Please design the table and both side walls of a lamp drawer for a gel imager, 300 a year. Users lay wet gels on a window in it and wipe it with water and 70% ethanol. Nothing may run inside, where the UV lamps are.

Datum: centre line, outer front face, lower edge.

- Flat end sheets, 300 wide, 70 high and 1.2 thick, close the drawer at y 0 and y 324.
- The drawer runs between walls 326.6 apart. Its ball slides need 12.7 to 13.5 mm a side after coating. Their M4 screws enter at y 52 and 284, height 32; the runners are 30 high.
- The lamp pan inside hangs on M3 screws at y 62 and 262, height 10.
- A glass window 220 square is centred at y 162, with 1.5 mm of silicone round it. A frame 247 square under the table carries it.

Drawer and load together put 4.6 x 9.81 + 20 = 65 N on the two slides.

Spills decide the shape. Table and walls are one sheet bent into a channel, so the two long top edges have no seam, and liquid runs down the outside to the lower edge. Only the joints at the ends need a tight weld.

I chose stainless 304, laser-cut, bent and powder coated, because a scratch in the coat will meet water and must not rust. The sheet is 1.2 mm with an inside bend radius of 1.2. It is 321.6 long, to fit between the end sheets.

The outside width of 300 leaves (326.6 - 300) / 2 = 13.3 mm for each slide, or about 13.2 after 0.07 of powder on each face. An M4 thread cut in 1.2 mm would have under two turns, so the slide screws get 5.4 mm holes for pressed-in nuts. With the load in the middle, each carries about 65 / 4 = 16 N. The pan's screws pass through 4 mm holes below the runners, so the pan comes out with the runners in place.

The opening is 223 square: the glass plus its joint.

CAD program (OpenSCAD, mm):

```openscad
// Drawer top. Table and side walls in one sheet. With front and back it is a closed hood over the lamps: spills run off outside.
// The lower edge is at z = 45, so heights here are 45 more than in the brief.

$fn = 96;

T = 1.2;
M4_CLINCH = 5.4;
DRAWER_X = 150;
DRAWER_L = 324;
DRAWER_Z = 45;
TABLE = 115;
SLIDE_L = 300;
SLIDE_Z = 77;
SLIDE_HOLES = [28, 260];
SLIDE_Y = DRAWER_L - SLIDE_L;
GLASS = 220;
JOINT = 1.5;
OPENING = GLASS + 2 * JOINT;
PAN_Z = DRAWER_Z + 2;
TOP_SCREWS = [for (s = [-1, 1]) [DRAWER_L / 2 + s * 100, PAN_Z + 8]];
eps = 0.01;

// An upright section with rounded top corners; x is its half width.
module arch(x, bottom, top, r) {
    hull() {
        translate([-x, bottom]) square([2 * x, top - r - bottom]);
        for (s = [-1, 1])
            translate([s * (x - r), top - r]) circle(r);
    }
}

// The bent sheet, open at the bottom; r is the inner bend radius.
module folded(t = T, r = T) {
    translate([0, DRAWER_L - T, 0])
        rotate([90, 0, 0])
            linear_extrude(DRAWER_L - 2 * T)
                difference() {
                    arch(DRAWER_X, DRAWER_Z, TABLE, r + t);
                    arch(DRAWER_X - t, DRAWER_Z - eps, TABLE - t, r);
                }
}

module rounded_plate(length, width, t, r) {
    linear_extrude(t)
        offset(r)
            square([length - 2 * r, width - 2 * r], center = true);
}

// Holes through both side walls at points of y and z.
module side_holes(d, points) {
    for (q = points)
        translate([-DRAWER_X - eps, q[0], q[1]])
            rotate([0, 90, 0])
                cylinder(d = d, h = 2 * (DRAWER_X + eps));
}

difference() {
    folded();
    translate([0, DRAWER_L / 2, TABLE - T - eps])
        rounded_plate(OPENING, OPENING, T + 2 * eps, 2 + JOINT);
    side_holes(M4_CLINCH, [for (y = SLIDE_HOLES) [SLIDE_Y + y, SLIDE_Z]]);
    side_holes(4, TOP_SCREWS);
}
```
